- Holds two servos at right angles, as the right hip of a small biped and, turned over, as its left ankle.
- Datum: a point on the roll axis, which points forward. The pitch axis lies 14.2 below and 11.2 ahead, and its output looks right.
- Servos: body 22.8 x 12.4, 18.5 deep under the flange; flange holes 28 apart; output 5.6 off the case's middle. Flange undersides: 5 ahead of the datum (roll), 5 to the right (pitch). Short ends: left (roll), forward (pitch).
- Each flat lead leaves the case's short end, 13 under the flange, and must get out at the back.
- A plate closes each back, 18.7 behind the flange's underside. Its screws are 9.4 from the axis toward the short end, 4.6 to either side, and 20.6 the other way. A groove in its inner face, 4.2 wide and 1.2 deep, takes the lead under the case to a slot 15 from the axis, away from the short end.
- Flange and plate screws: 2 x 8, tapping.
- A fork's bar, 12 wide, passes each axis at 15.4. At the hip it stands above the roll axis and swings up to 67° to the left and 40° to the right; the other stands below the pitch axis and swings up to 110° forward and 40° back. These ranges cover the ankle too.
- Loads: 7 N, and 0.18 N m at each axis.
- 100 a year.

Two servo pockets, each 12.8 mm wide, with axes 14.2 mm apart leave 1.4 mm between them. So I make one piece in which both cages share that wall; two separate cages wouldn't fit.

Each cage is 36.6 x 15 x 18.7 mm. The side walls are 1.1 mm. The ends are 6.4 mm thick, because the flange and plate screws bite there. The corners that pass a fork's bar sweep at most 14.8 mm and clear it by 0.6.

The lead's root slides down a chute 4.2 mm wide as the servo goes in. The lead then loops in the cage's end and runs back under the case. There are plate pilots on both sides of the centreline, so the plate's screw can stand on either.

It prints in PETG, lying on the back of the pitch cage. I extend the end of the roll cage by 1 mm to be flush with that back, so both stand on the bed. The roll pocket closes with a bridge, which chamfered corners shorten.

The model, in CadQuery:

```python
"""Cross block A. Right hip and left ankle: the roll cage about x, and under it the pitch cage."""

import math

import cadquery as cq

SERVO_L, SERVO_W, SERVO_DEEP = 22.8, 12.4, 18.5
SERVO_OFFSET = 5.6  # from the output to the middle of the case
SERVO_END = SERVO_L / 2 - SERVO_OFFSET
FLANGE_PITCH = 28
LEAD_EXIT = 13
PILOT = 1.6
FIT = 0.2
LEAD_IN = 0.3
EDGE_BREAK = 0.4
SEAT = 5
CAGE_L, CAGE_W, CAGE_DEEP, CAGE_R = 36.6, 15, SERVO_DEEP + FIT, 1.5
CAGE_BACK, CAGE_END = SEAT - CAGE_DEEP, CAGE_L / 2 - SERVO_OFFSET
POCKET_L, POCKET_W = 23.8, SERVO_W + 2 * FIT
FLANGE_HOLES = [(-SERVO_OFFSET + k * FLANGE_PITCH / 2, 0) for k in (1, -1)]  # pitch of the MG90S flange
PLATE_PITCH = 30
CAGE_PILOT_DEEP = 7.6
SIGHT_HOLE, PLATE_ASIDE = PLATE_PITCH / 2 - SERVO_OFFSET, 4.6  # here the plate has a hole that looks onto the lead's loop
PLATE_HOLES = [(SIGHT_HOLE, PLATE_ASIDE), (SIGHT_HOLE - PLATE_PITCH, 0)]  # so that end's screw stands beside it
LEAD_AT = 15
LEAD_WAY_W, LEAD_WAY_H, LEAD_CHUTE = 4.2, 1.4, 0.4  # the lead loops round in the cage's end and runs under the case to the slot
LEAD_R = (SERVO_DEEP + LEAD_WAY_H / 2 - LEAD_EXIT) / 2
CROSS = 14.2
LEG_X = 11.2
BEVEL = 0.6


def lead_room(width):
    """Where a servo's lead loops round at the case's end and runs back under it."""
    floor, turn = SEAT - SERVO_DEEP - LEAD_WAY_H, LEAD_R + LEAD_WAY_H / 2
    plane = cq.Plane.named("XZ", origin=(0, 0, floor))
    loop = (
        cq.Workplane(plane)
        .rect(SERVO_END + turn, 2 * turn, centered=False)
        .extrude(width / 2, both=True)
        .edges("|Y and >X")
        .fillet(LEAD_R)
    )
    run = (
        cq.Workplane(plane)
        .moveTo(-LEAD_AT, 0)
        .rect(LEAD_AT, LEAD_WAY_H, centered=False)
        .extrude(width / 2, both=True)
    )
    return loop.union(run)


def cage(nose=CAGE_R):
    """A servo's cage about its joint: the output looks along +z, the short end along +x."""
    back = cq.Workplane("XY", origin=(0, 0, CAGE_BACK))
    body = (
        back.center(-SERVO_OFFSET, 0)
        .rect(CAGE_L, CAGE_W)
        .extrude(CAGE_DEEP)
        .edges("|Z and <X")
        .fillet(CAGE_R)
        .edges("|Z and >X")
        .fillet(nose)
    )
    pocket = (
        cq.Workplane("XY", origin=(-SERVO_OFFSET, 0, CAGE_BACK))
        .rect(POCKET_L, POCKET_W)
        .extrude(CAGE_DEEP)
        .edges("|Z and <X")
        .chamfer(BEVEL)  # shortens the bridge of a cage that is printed on end
    )
    body = body.cut(pocket)
    body = body.faces(">Z").edges("|X").edges("not(<Y or >Y)").chamfer(LEAD_IN)

    # the lead's root slides down this chute as the servo goes in
    chute = cq.Workplane("XY", origin=(0, 0, CAGE_BACK)).box(
        POCKET_L / 2 - SERVO_OFFSET + LEAD_CHUTE, LEAD_WAY_W, CAGE_DEEP, centered=(False, True, False)
    )
    body = body.cut(chute).cut(lead_room(LEAD_WAY_W))

    pilots = {(x, k * y) for x, y in PLATE_HOLES for k in (1, -1)}  # on both sides, so that one plate serves left and right
    flange_pilots = (
        cq.Workplane("XY", origin=(0, 0, SEAT))
        .pushPoints(FLANGE_HOLES)
        .circle(PILOT / 2)
        .extrude(-CAGE_PILOT_DEEP)
    )
    plate_pilots = (
        cq.Workplane("XY", origin=(0, 0, CAGE_BACK))
        .pushPoints(sorted(pilots))
        .circle(PILOT / 2)
        .extrude(CAGE_PILOT_DEEP)
    )
    return body.cut(flange_pilots).cut(plate_pilots)


roll, pitch = cq.Plane.named("YZ"), cq.Plane.named("XZ", origin=(LEG_X, 0, -CROSS))
corner = CAGE_END - CAGE_R
tangent_x = corner + CAGE_R * math.sqrt(0.5)
tangent_y = CAGE_W / 2 - CAGE_R + CAGE_R * math.sqrt(0.5)

# the roll cage ends flush with the pitch cage's back
flush_end = (
    cq.Workplane(roll)
    .workplane(offset=CAGE_BACK)
    .polyline([
        (corner, -CAGE_W / 2),
        (-CAGE_BACK, -CAGE_W / 2),
        (-CAGE_BACK, tangent_y + tangent_x + CAGE_BACK),
        (tangent_x, tangent_y),
        (corner, tangent_y),
    ])
    .close()
    .extrude(CAGE_DEEP)
)

result = (
    cq.Workplane(obj=cage().val().moved(cq.Location(roll)))
    .union(cq.Workplane(obj=cage(EDGE_BREAK).val().moved(cq.Location(pitch))))
    .union(flush_end)
)
```
